On a drill-driven roof seamer, an upright post keeps the drill from spinning. The post is bolted low on the front corner of the gear housing. This part lies between post and housing and spreads the load over the wall.

Datum: y from the housing's front, z from its underside.

- Post bolt: M8 at (8, 10), passing through the post, a spacer 20 mm across and 2 mm thick, and this part into the housing.
- Wall: aluminium up to z = 51, covered by 1.21 mm of stainless sheet.
- Gears of 20.6 mm radius turn behind it, between z = 16 and 51, about an upright axis at y = 36, 22 mm behind the aluminium face. No fixing may touch them.
- A screw head 7.6 mm across sits at (61, 10).
- The post crosses the outer face upward from the bolt, so nothing may stand proud there.
- Load: 25 N·m about an upright axis, in a jam.
- Rain and knocks; 400 a year.

The post twists the joint with 25 N·m. The M8 bolt takes this straight into the housing: tightened, it pulls with about 10 kN, and the twist only shifts the pressure under the post by 25 N·m / 10 kN = 2.5 mm, still well over the wall. The plate's own screws see little of it. Even if they had to take it all, the two M4 screws at y = 52, 44 mm from the bolt, would together see only 25 / 0.044 = 570 N. A third at (12, 38) holds the upper front corner.

All three are countersunk, which leaves the outer face flat under the post. With a 7 mm plate and the 1.21 mm sheet, an M4 × 14 screw enters the housing by 5.8 mm. At y = 52 its end then stays about 1 mm from the gear. That margin is small, so a longer screw must never be fitted.

The plate reaches from y = 5 to 57, just clear of the neighbouring screw head. Round the bolt it ends in a lobe of 10 mm radius, out to y = -2, with an 8.2 mm hole.

It is a flat outline with three countersinks, milled from 6061-T6 bar, which stands the weather bare.

The model, in FreeCAD:

```python
"""Post plate, drawn from the wall's side: x is the brief's y, and y is the brief's z. Its outer face is z = 0; z = 7 lies on the sheet."""

import math

import FreeCAD as App
import Part
from FreeCAD import Vector

CLEAR = {3: 3.4, 4: 4.5, 5: 5.5, 6: 6.6, 8: 9.0}
SINK = {4: 9.0, 5: 11.2, 6: 13.44}  # countersinks for ISO 10642 heads
LENGTH = 300
MID = LENGTH / 2
GUIDES = [MID + k * 142 for k in (-1, 0, 1)]
ROD_H = 10  # the post bolt above the housing's underside
BLOCK_CORNER = 1.5
PLATE_Y, PLATE_LEVELS, PLATE_T, PLATE_LOBE = (5, 57), (0, 48), 7, 10  # its screws end short of the reduction gear
PLATE_SCREWS = [(12, 38), (52, 38), (52, 7)]
PLATE_EDGE = 0.8
POST_HOLE = 8.2


def spun(outline):
    """A turned piece from its half section, (radius, z)."""
    points = [Vector(r, 0, z) for r, z in outline]
    face = Part.Face(Part.makePolygon(points + points[:1]))
    return face.revolve(Vector(0, 0, 0), Vector(0, 0, 1), 360)


def countersunk(size, depth, places):
    """Cutters for countersunk holes, mouth at z = 0 and running up."""
    cutter = spun([(0, 0), (SINK[size] / 2, 0), (CLEAR[size] / 2, (SINK[size] - CLEAR[size]) / 2), (CLEAR[size] / 2, depth), (0, depth)])
    return [cutter.translated(Vector(x, y, 0)) for x, y in places]


def plate_outline():
    left, right = PLATE_Y
    low, high = PLATE_LEVELS
    c = BLOCK_CORNER
    lobe = Vector(GUIDES[0], ROD_H, 0)

    # The fillet between the lobe and the left side
    radius = 5
    dx = lobe.x - (left - radius)
    dy = math.sqrt((PLATE_LOBE + radius) ** 2 - dx ** 2)
    centre = lobe + Vector(-dx, dy, 0)
    angle = math.atan2(-dy, dx)
    side_end, fillet_mid, lobe_start = [
        centre + Vector(radius * math.cos(a), radius * math.sin(a), 0) for a in (0, angle / 2, angle)
    ]

    points = [
        Vector(lobe.x, low, 0),
        Vector(right - c, low, 0),
        Vector(right, low + c, 0),
        Vector(right, high - c, 0),
        Vector(right - c, high, 0),
        Vector(left + c, high, 0),
        Vector(left, high - c, 0),
        side_end,
    ]
    edges = [Part.LineSegment(a, b).toShape() for a, b in zip(points, points[1:])]
    edges.append(Part.Arc(side_end, fillet_mid, lobe_start).toShape())
    edges.append(Part.Arc(lobe_start, lobe - Vector(PLATE_LOBE, 0, 0), points[0]).toShape())
    return Part.Face(Part.Wire(edges))


plate = plate_outline().extrude(Vector(0, 0, PLATE_T))
plate = plate.makeChamfer(PLATE_EDGE / 2, [e for e in plate.Edges if e.BoundBox.ZMax < 0.01])
for cutter in countersunk(4, PLATE_T, PLATE_SCREWS):
    plate = plate.cut(cutter)
plate = plate.cut(Part.makeCylinder(POST_HOLE / 2, PLATE_T, Vector(GUIDES[0], ROD_H, 0)))

result = plate
Part.show(result)
```
